- A mini quadcopter lands on four of these, and each also shows the light of a lamp to people below.
- Datum: the floor, z 0, on the foot's own vertical axis; mm.
- The motor pod above has a 4.2 hole through a floor 1.05 thick, from z 4.0 to 5.05. Below it is a recess 4.9 across and 0.4 deep, open at z 3.6. Above it is a room 4.8 across.
- Lamp: 3.0 across, 4.2 long, dome down, with a 3.8 flange on top. It goes in from above, after the foot.
- Hard landing: 20 N straight up.
- Assembly is by hand from below, without glue.
- 800,000 a year.

Soft, light-passing and able to snap through a hole smaller than its own head: that suggests TPU, moulded in a smoked translucent grade. The stem is 4.2 mm across with a rounded end.

A collar of 4.8 mm fills the pod's recess and takes the landing. Its ring outside the hole has 4.2 mm², so 20 N presses it with about 4.7 MPa. Above the pod's floor a barb of 4.7 mm overlaps the hole by 0.25 mm a side. While the foot is empty, the barb folds inward and passes. The lamp then goes into a 2.91 mm bore, 0.09 mm tight, and stops the barb from folding back. The lamp therefore locks the foot, and no glue is needed.

The bore ends at z 1.15, which leaves that much rubber under the lamp and a 0.2 mm gap below its dome. In the tool the core pin draws first, so that the barb can strip.

The model, in CadQuery:

```python
"""Foot. A soft, smoked cap over the lamp. It snaps into the pod from below, and the lamp then locks its barb."""

import cadquery as cq

ARM_WALL = 1.05
POD_BASE = 3.6
COLLAR_D, COLLAR_T = 4.8, 0.4  # the foot's collar, let into the pod, takes the landing
POD_FLOOR = POD_BASE + COLLAR_T + ARM_WALL
FOOT_D, FOOT_END_R = 4.2, 1.7
BARB_D, BARB_H = 4.7, 0.5
CRUSH = 0.09
LED_D = 3
LED_L = 4.2
LED_Z = POD_FLOOR + BARB_H

r, bore, collar, tip = FOOT_D / 2, (LED_D - CRUSH) / 2, POD_BASE + COLLAR_T, LED_Z - LED_L - 0.2
bore_end_r = bore - 0.1

foot = (
    cq.Workplane("XZ")
    .moveTo(0, 0)
    .lineTo(r - FOOT_END_R, 0)
    .tangentArcPoint((r, FOOT_END_R), relative=False)
    .lineTo(r, POD_BASE)
    .lineTo(COLLAR_D / 2, POD_BASE)
    .lineTo(COLLAR_D / 2, collar)
    .lineTo(r, collar)
    .lineTo(r, POD_FLOOR)
    .lineTo(BARB_D / 2, POD_FLOOR + 0.15)
    .lineTo(r - 0.05, LED_Z)
    .lineTo(bore, LED_Z)
    .lineTo(bore, tip + bore_end_r)
    .tangentArcPoint((bore - bore_end_r, tip), relative=False)
    .lineTo(0, tip)
    .close()
    .revolve(360, (0, 0, 0), (0, 1, 0))
)

result = foot
```
